Joins a toy robot's right leg to the linkage in its pelvis. Datum: hip axis, and a plane 12.6 mm from the robot's middle; "out" is measured from it.
- Turns 12 degrees each way on a 5 mm shaft.
- Thigh: face 7.1 mm out; sockets 9.1 mm wide and 4.7 mm deep on the axis, and 5.6 mm wide and 3.6 mm deep, 9.5 mm ahead and 0.3 mm up, with a 1.8 mm pilot hole behind it.
- Rocker: a 7 mm ball end, 4 mm thick, 24 mm ahead on a line rising 12 degrees; it slides 0.5 mm along it, and its middle lies 1.4 to 2.3 mm out.
- Arm rod: eye 4.8 mm in bore, 3 mm thick, inside the plane, 10.5 mm ahead and 11.5 mm up.
- A fixed 4 mm pin passes 15 mm ahead and 5 mm below.
- Two 0.9 mm leads pass beside the shaft, 35 degrees up to the rear.
- Pelvis opening: 13.3 mm high, with round ends 6.6 mm behind the axis and 14.6 mm ahead, 4.9 to 6.7 mm out.
- Pelvis top: its underside is 16.7 mm up, above the rocker's ball.
- 7 N m when a child forces the leg.
- 100,000 a year.

A forced leg bends the ball's eye harder than acetal bears, so I die-cast the crank in zinc: a 4 mm plate with a 13 mm hub that passes through the pelvis. At this slow swing zinc slides well enough on the shaft and the ball. The crank weighs 16 g, where acetal would weigh 3.5 g, and it is trimmed and tumbled, so that no flash cuts the leads.

The thigh is keyed by a 9 mm spigot and a 5.6 mm peg. The peg and the ball's eye are the weak places. 7 N m over 9.5 mm is 740 N, or 38 MPa on 5.6 × 3.5 mm. A screw through the peg, its head sunk from the inner side, holds the leg on.

The ball's eye is closed, 7.2 mm high and 6.1 mm long, with 3 mm rails above and below, the upper one cut back to 2 mm at its front corner to pass under the pelvis's top; it sees 7,000 / 24 = 290 N. The bar that closes it in front is only 2 mm thick, so about two thirds of the bending stay at a rail's rear end: 290 × 3 × 2/3 / (4 × 3² / 6) = 97 MPa, where acetal yields at some 65 MPa and zinc at some 200 MPa. Higher rails alone wouldn't make acetal do: the lower one hangs on a strip only 4.3 mm wide, between the eye and the fixed pin's way, which sees 290 × 5 × 2/3 / (4 × 4.3² / 6) = 78 MPa, and the pelvis's side leaves hardly any room for a thicker plate. The fixed pin needs an arc-shaped way, which cuts into the arm from below. I raise the plate's upper edge there, so that 13 mm of height remain: 290 × 9 / (4 × 13² / 6) = 23 MPa.

The arm rod's pin, 4.6 mm thick, stands on the inner face. A 2.2 mm keyway lets the leads past the shaft.

The part in build123d (millimetres):

```python
"""Right hip crank, die-cast in zinc: acetal would yield at the ball's eye.

u (x) runs to the rear, v (y) up, and h (z) out from the plane. It is drawn as the left crank and mirrored at the end, so that out is -z in the result.
"""

import math
from functools import cache
from build123d import *

RIB_DRAFT = 0.6  # degrees, on bosses, ribs and bores
PLAY = 0.2  # running fits of mouldings, on the diameter
PIVOT_PLAY = 0.1  # the same on the hip shaft, whose play lets the body lean
LEAD_IN = 0.5
LEG_X = 37
HIP_SWING = 12


def rectangle(u0, u1, v0, v1):
    return [(u0, v0), (u1, v0), (u1, v1), (u0, v1)]


def polar(radius, angle, centre=(0, 0)):
    return centre[0] + radius * math.cos(math.radians(angle)), centre[1] + radius * math.sin(math.radians(angle))


THIGH_H = 17.3
PILOT_R = 0.9
CLEAR_R = 1.25
WELL_R = 2.55
LINK_OFFSET = (-15, -5)  # of the fixed pin from the hip axis: as far ahead as the thigh has room
HIP_SHAFT_D = 5
LINK_PIN_D = 4
THIGH_X = LEG_X - THIGH_H
HIP_R, CRANK_X, CRANK_T, CRANK_COLLAR_R = 6.5, 12.6, 4, 7.8
CRANK_SPIGOT, CRANK_PEG, CRANK_PEG_R, CRANK_PEG_L = (4.5, 4.5), (-9.5, 0.3), 2.8, 3.5  # the spigot: radius, length; a motor's plug passes through its socket
EYE_RELIEF = (4, 2)  # the upper corner of the crank's eye is cut back, and passes under the top of the pelvis: along, down
LEAD_WAY, LEAD_WAY_W = 35, 2.2  # the keyway for a motor's leads: its angle, its width
ROCKER_REACH, ROCKER_RISE = 24, 12  # its axis runs forward from the hip axis, and rises by this angle
ROCKER_T = 4
BALL_R = 3.5
EYE_RAIL = 3
HIP_PIN = (-10.5, 11.5)
ROD_T = 3
CRANK_PIN_R = 2.3


def outward(outline):
    """The outward normal of each edge of an outline."""
    edges = list(zip(outline, outline[1:] + outline[:1]))
    way = math.copysign(1, sum(a[0] * b[1] - a[1] * b[0] for a, b in edges))
    return [Vector(b[1] - a[1], a[0] - b[0]).normalized() * way for a, b in edges]


def grown(outline, by):
    normals = outward(outline)
    return [tuple(Vector(corner) + (a + b) * (by / (1 + a.dot(b))))[:2] for corner, a, b in zip(outline, normals[-1:] + normals[:-1], normals)]


def bearing_of(a, b):
    return math.degrees(math.atan2(b[1] - a[1], b[0] - a[0]))


def tan(degrees):
    return math.tan(math.radians(degrees))


def cone(at, radius, h0, h1, draft=0):
    """A round feature from h0, where it has the radius, to h1; it widens on the way by the draft."""
    plane, length = Plane((*at, h0), x_dir=(0, -1, 0), z_dir=(0, 0, h1 - h0)), abs(h1 - h0)
    return Solid.make_cone(radius, radius + length * tan(draft), length, plane) if draft else Solid.make_cylinder(radius, length, plane)


def prism(outline, h0, h1, draft=0):
    """An outline drawn from h0 to h1; it widens on the way by the draft."""
    low, high = ([(u, v, h) for u, v in corners] for corners, h in ((outline, h0), (grown(outline, abs(h1 - h0) * tan(draft)), h1)))
    sides = [[low[k - 1], low[k], high[k], high[k - 1]] for k in range(len(low))]
    return Solid(Shell([Face(Wire.make_polygon(corners)) for corners in (low, high, *sides)]))


def fused(solids):
    first, *rest = solids
    return first.fuse(*rest) if rest else first


def cut(tools):
    add([solid for tool in tools for solid in tool.solids()], mode=Mode.SUBTRACT)


def arc_slot(centre, pin_at, half_swing, half_width, h0, h1, draft=0):
    """The way of a pin that swings about the centre; it widens from h0 to h1 by the draft."""
    radius, angle = math.dist(centre, pin_at), bearing_of(centre, pin_at)
    ends = [polar(radius, angle + way * half_swing, centre) for way in (-1, 1)]
    wedge = prism([centre, *(polar(2 * radius, angle + way * half_swing, centre) for way in (-1, 1))], h0, h1)
    band = (cone(centre, radius + half_width, h0, h1, draft) - cone(centre, radius - half_width, h0, h1, -draft)) & wedge
    return fused([band, *(cone(end, half_width + 0.02, h0, h1, draft) for end in ends)])


def keyway(centre, angle, start, end, width):
    return [polar(aside, angle + 90, polar(out, angle, centre)) for out, aside in rectangle(start, end, -width / 2, width / 2)]


def funnel(at, radius, mouth, way):
    """The lead-in of a bore that runs from its mouth toward +h or -h."""
    return cone(at, radius + LEAD_IN, mouth, mouth + way * (LEAD_IN + 0.1), -45)


def turned(profile):
    """A round piece from its half section (radius, z)."""
    with BuildPart() as part:
        with BuildSketch(Plane.XZ):
            Polygon(*profile, align=None)
        revolve(axis=Axis.Z)
    return part.part


def peg(radius, length):
    tip = radius - length * tan(RIB_DRAFT)
    return turned([(0, 0), (radius, 0), (tip, length - LEAD_IN), (tip - LEAD_IN, length), (0, length)])


def crank_pin(at):
    """The pin for an arm rod, on the face z = 0 of a crank."""
    add(Pos(*at) * Rot(180, 0, 0) * peg(CRANK_PIN_R, ROD_T + PLAY))
    cut([cone(at, PILOT_R, CRANK_T, -ROD_T - PLAY, RIB_DRAFT)])


def toward_rocker(points):
    """Corners given along the rocker's axis and up from it, as (u, v) of a hip crank."""
    return [polar(up, 90 - ROCKER_RISE, polar(out, 180 - ROCKER_RISE)) for out, up in points]


def crank_well(more=0):
    return cone(CRANK_PEG, WELL_R + more, CRANK_T + more, -1, RIB_DRAFT)


@cache
def make_left_hip_crank():
    """It turns on the hip shaft, and is keyed to the thigh by spigot and peg. Its eye takes the rocker, its pin the arm rod, its notch the motor's leads."""
    face, bore, (spigot, length) = THIGH_X - CRANK_X, (HIP_SHAFT_D + PIVOT_PLAY) / 2, CRANK_SPIGOT
    eye, eye_l, half = ROCKER_REACH + 0.25, ROCKER_T + 2.1, BALL_R + PLAY / 2 + EYE_RAIL
    end = eye + eye_l / 2 + 2
    with BuildPart() as crank:
        with BuildSketch():
            Circle(CRANK_COLLAR_R)
            Polygon(*toward_rocker([(0, half), (11, 11), (14, 11), (21, half), (end - EYE_RELIEF[0], half), (end, half - EYE_RELIEF[1]), (end, 2.5 - half), (end - 2.5, -half), (0, -half)]), align=None)
            with Locations(HIP_PIN):
                Circle(3.4)
            with Locations(*toward_rocker([(eye, 0)])):
                RectangleRounded(eye_l, 2 * BALL_R + PLAY, 1, rotation=-ROCKER_RISE, mode=Mode.SUBTRACT)
        extrude(amount=CRANK_T, taper=RIB_DRAFT)
        add([cone((0, 0), radius, CRANK_T, end, -RIB_DRAFT) for radius, end in ((CRANK_COLLAR_R - 0.2, CRANK_T + 0.5), (HIP_R, face))] + [cone(CRANK_PEG, CRANK_PEG_R + 1.1, CRANK_T, face, -RIB_DRAFT)])
        add([Pos(*at, face) * peg(radius, reach) for at, radius, reach in (((0, 0), spigot, length), (CRANK_PEG, CRANK_PEG_R, CRANK_PEG_L))])
        cut([arc_slot((0, 0), LINK_OFFSET, HIP_SWING, LINK_PIN_D / 2 + 0.3, 0, face, RIB_DRAFT), cone((0, 0), bore, 0, face + length, RIB_DRAFT), funnel((0, 0), bore, 0, 1)])
        cut([crank_well(), cone(CRANK_PEG, CLEAR_R, CRANK_T, face + length, RIB_DRAFT), prism(keyway((0, 0), LEAD_WAY, spigot + 0.2, 10, LEAD_WAY_W), 0, face, RIB_DRAFT)])
        crank_pin(HIP_PIN)
    return crank.part


part = make_left_hip_crank()

result = mirror(part, Plane.XY)
```
